The loading bucket of a small remote-control loader, which also carries a grapple claw. Datum: the tilt axis at the machine's middle, bucket floor level; x forward, y left, z up, in mm.
- Arms: inner faces at y ±25.4, tips 3.5 in radius. The right one takes a 2 mm pivot screw.
- Tilt servo, behind the bucket: case 22.8 × 12.2, output on the axis, ears' inner side at y 10.4, ear holes 27.8 apart. Its lead hangs below it and must not drag.
- Claw: 77 wide, hinged on 2 mm screws at x 13.6, z 21.2.
- Claw rod: a 2 mm screw at x 22, z 12.5 on the right outer side, pulling 24 N.
- Ground: 14.5 below the axis with the arms down.
- Load: gravel or blocks, 150 g at most; 3 N at the cutting edge.
- 60 a year.

The floor lies 12.7 mm below the axis, so tipping the nose down about 2° brings the edge to the ground. It is 1.8 mm thick, with a bevelled lip and eight teeth that end 48 mm ahead of the axis. The cheeks stand outside the claw, which makes the bucket 82 mm wide.

The back leans 13° and passes 5.5 mm in front of the axis, clear of the arms' tips. The servo needs 6.1 mm there, so it lies in a shallow pocket that leaves 1.6 mm of wall. Posts above and below take its ears, and a 7 mm wide lug on the right takes the pivot screw.

The floor runs on behind the heel as a skid under the servo's lead. The rod's screw bites in a boss 7.4 mm long, since a 2.2 mm cheek would not hold its thread.

It is printed in PLA, floor down, with supports under the servo posts and the boss.

The model, in CadQuery:

```python
"""Bucket."""

import cadquery as cq
from math import acos, atan2, cos, degrees, dist, hypot, radians, sin

LEFT, RIGHT = 1, -1
HANDS = (RIGHT, LEFT)
PLAY = 0.3  # between pieces that move
END_PLAY = 0.4  # along a shaft
PUSH = 0.2  # across a push fit
PILOT_D = 1.6
CLEAR_D = 2.3
SERVO_L, SERVO_W, SERVO_UP, SERVO_DOWN = 22.8, 12.2, 6.8, 15.9
SERVO_AXIS, EARS_L, EARS_T, EAR_PITCH = 6.1, 32.3, 2.5, 27.8
COLLAR_H = 4
SPLINE_H = 3
SERVO_MID = SERVO_AXIS - SERVO_L / 2
EAR_HOLES = (SERVO_MID + EAR_PITCH / 2, SERVO_MID - EAR_PITCH / 2)
SPLINE_TOP = SERVO_UP + COLLAR_H + SPLINE_H
SERVO_ROOM = 0.5
HORN_TOP = SPLINE_TOP + 1.2
HALF = 25
ARM_Y = HALF + END_PLAY
BUCKET_HALF, BUCKET_WALL, BUCKET_FLOOR, BUCKET_DECK = 41, 2.2, -12.7, -10.9
BACK_LEAN, BACK_OFF, BACK_WALL = 13, 5.5, 2.4
CLAW_PIN, CLAW_EAR_R, ROD_PIN, ROD_LOBE_R = (13.6, 21.2), 3, (22, 12.5), 2.4
ROD_LOBE_L = 7.4
LIP_X, LIP_BEVEL, LIP_EDGE, CHEEK_TOP = 43.3, 5, 0.6, (17.8, 19.9)
TEETH, TOOTH_W, TOOTH_L = 8, 5, 5
PANEL_EDGE, PANEL_R, PANEL_DEEP = 2.5, 3, 0.7
LUG_W, LUG_R, EAR_POST = 7, 3.5, 7.5
SKID_X, SKID_T = -4.5, 1.4  # the floor runs on behind the heel, under the tilt servo's lead
TILT_SERVO_Y = ARM_Y - HORN_TOP  # its horn lies against the left arm
CLAW_HUB_R = 2.6


def polar(r, angle, about=(0, 0)):
    return about[0] + r * cos(radians(angle)), about[1] + r * sin(radians(angle))


def bearing(start, end):
    return degrees(atan2(end[1] - start[1], end[0] - start[0]))


def turned(point, angle, about=(0, 0)):
    """A point of a frame that stands at `about`, turned by `angle`."""
    return polar(hypot(*point), bearing((0, 0), point) + angle, about)


def tangent(centre, r, point, way):
    """Where a line from the point touches the circle; way 1 lies counter-clockwise of the point."""
    return polar(r, bearing(centre, point) + way * degrees(acos(r / dist(centre, point))), centre)


def inset(points, by):
    """The corners of a counter-clockwise outline moved inward, by one distance for each edge."""
    corners = []
    for k, corner in enumerate(points):
        before, after = radians(bearing(points[k - 1], corner)), radians(bearing(corner, points[(k + 1) % len(points)]))
        a, b, turn = by[k - 1], by[k], sin(after - before)
        corners.append((corner[0] + (a * cos(after) - b * cos(before)) / turn, corner[1] + (a * sin(after) - b * sin(before)) / turn))
    return corners


def side(y):
    """The workplane for a side outline; extrusions from it run to the right."""
    return cq.Workplane("XZ", origin=(0, y, 0))


def band(hand, near, far):
    """The workplane from which an extrusion by far - near fills that band on one hand."""
    return side(max(hand * near, hand * far))


def on_back(along, off=BACK_OFF):
    """A point of the bucket's side outline, measured up its back wall and forward from the tilt axis."""
    return turned((off, along), -BACK_LEAN)


def down_to(z, off):
    """Where a line parallel to the bucket's back reaches that height."""
    return on_back((z + off * sin(radians(BACK_LEAN))) / cos(radians(BACK_LEAN)), off)


deck, inner = BUCKET_DECK, BUCKET_HALF - BUCKET_WALL
heel, hinge_along = down_to(BUCKET_FLOOR, BACK_OFF), turned(CLAW_PIN, BACK_LEAN)[1]
back_top, lining = hinge_along - CLAW_HUB_R - 1, BACK_OFF + BACK_WALL

# floor with a bevelled lip, and back wall
bucket = (
    side(0)
    .polyline([heel, (LIP_X, BUCKET_FLOOR), (LIP_X, BUCKET_FLOOR + LIP_EDGE), (LIP_X - LIP_BEVEL, deck), down_to(deck, lining), on_back(back_top, lining), on_back(back_top)])
    .close()
    .extrude(BUCKET_HALF, both=True)
)
tip = LIP_X + TOOTH_L
tooth = (
    side(0)
    .polyline([(LIP_X - LIP_BEVEL, BUCKET_FLOOR), (tip, BUCKET_FLOOR), (tip, BUCKET_FLOOR + LIP_EDGE), (LIP_X, deck), (LIP_X - LIP_BEVEL, deck)])
    .close()
    .extrude(TOOTH_W / 2, both=True)
)
tooth_pitch = (2 * BUCKET_HALF - TOOTH_W) / (TEETH - 1)
for k in range(TEETH):
    bucket = bucket.union(tooth.translate((0, (k - (TEETH - 1) / 2) * tooth_pitch, 0)))

slope = bearing((LIP_X, deck), CHEEK_TOP)
toe = polar((deck - BUCKET_FLOOR) / sin(radians(slope)), slope + 180, (LIP_X, deck))
apex = polar(dist(heel, toe) * sin(radians(slope)) / sin(radians(slope - 90 + BACK_LEAN)), 90 - BACK_LEAN, heel)
for hand in HANDS:
    cheek = (
        band(hand, inner, BUCKET_HALF)
        .polyline([heel, (LIP_X, BUCKET_FLOOR), (LIP_X, deck), CHEEK_TOP, CLAW_PIN, on_back(hinge_along)])
        .close()
        .extrude(BUCKET_WALL)
    )
    ear = band(hand, inner, BUCKET_HALF).moveTo(*CLAW_PIN).circle(CLAW_EAR_R).extrude(BUCKET_WALL)
    panel = (
        band(hand, BUCKET_HALF - PANEL_DEEP, BUCKET_HALF)
        .polyline(inset([heel, toe, apex], [PANEL_EDGE] * 3))
        .close()
        .extrude(PANEL_DEEP)
        .edges("|Y")
        .fillet(PANEL_R)
    )
    pin_hole = band(hand, inner, BUCKET_HALF).moveTo(*CLAW_PIN).circle(CLEAR_D / 2).extrude(BUCKET_WALL)
    bucket = bucket.union(cheek.union(ear)).cut(panel).cut(pin_hole)

# the claw rod's foot
rod_foot = band(RIGHT, BUCKET_HALF - ROD_LOBE_L, BUCKET_HALF).moveTo(*ROD_PIN)
bucket = bucket.union(rod_foot.circle(ROD_LOBE_R).extrude(ROD_LOBE_L))
rod_hole = band(RIGHT, BUCKET_HALF - ROD_LOBE_L, BUCKET_HALF).moveTo(*ROD_PIN).circle(PILOT_D / 2).extrude(ROD_LOBE_L)
bucket = bucket.cut(rod_hole)

# pivot lug, down to the floor
lug_plane = band(RIGHT, ARM_Y - PLAY - LUG_W, ARM_Y - PLAY)
lug = (
    lug_plane
    .polyline([(-LUG_R, 0), (-LUG_R, BUCKET_FLOOR), heel, on_back(back_top - 2), tangent((0, 0), LUG_R, on_back(back_top - 2), 1)])
    .close()
    .extrude(LUG_W)
    .union(band(RIGHT, ARM_Y - PLAY - LUG_W, ARM_Y - PLAY).circle(LUG_R).extrude(LUG_W))
    .cut(band(RIGHT, ARM_Y - PLAY - LUG_W, ARM_Y - PLAY).circle(PILOT_D / 2).extrude(LUG_W))
)
bucket = bucket.union(lug)

# skid, from the servo's post to the lug
skid = (
    side(TILT_SERVO_Y)
    .polyline([(SKID_X + SKID_T / 2, BUCKET_FLOOR), heel, down_to(BUCKET_FLOOR + SKID_T, BACK_OFF), (SKID_X, BUCKET_FLOOR + SKID_T), (SKID_X, BUCKET_FLOOR + SKID_T / 2)])
    .close()
    .extrude(TILT_SERVO_Y + ARM_Y - PLAY)
)
bucket = bucket.union(skid)

# posts for the tilt servo's ears
rear, ends = -SERVO_W / 2, (-SERVO_AXIS - SERVO_ROOM / 2, SERVO_L - SERVO_AXIS + SERVO_ROOM / 2)
ear_holes = side(TILT_SERVO_Y).pushPoints([on_back(-x, 0) for x in EAR_HOLES]).circle(PILOT_D / 2).extrude(EAR_POST)
for outline in (
    [down_to(BUCKET_FLOOR, rear / 2), heel, on_back(ends[0]), on_back(ends[0], rear), on_back(ends[0] - 3.5, rear)],
    [on_back(ends[1], rear), on_back(ends[1], lining), on_back(back_top, lining), on_back(back_top), on_back(ends[1] + 5, BACK_OFF - 1), on_back(ends[1] + 5, rear)],
):
    post = side(TILT_SERVO_Y).polyline(outline).close().extrude(EAR_POST)
    bucket = bucket.union(post.cut(ear_holes))

# the servo lies a little in the wall
for low, high, (start, end) in (
    (-SERVO_DOWN - 1, SERVO_UP + COLLAR_H + 1, ends),
    (0, EARS_T + 1, (-SERVO_MID - EARS_L / 2 - PLAY, EARS_L)),
):
    room = (
        side(TILT_SERVO_Y + high)
        .polyline([on_back(start, rear - 1), on_back(start, PUSH - rear), on_back(end, PUSH - rear), on_back(end, rear - 1)])
        .close()
        .extrude(high - low)
    )
    bucket = bucket.cut(room)

result = bucket
```
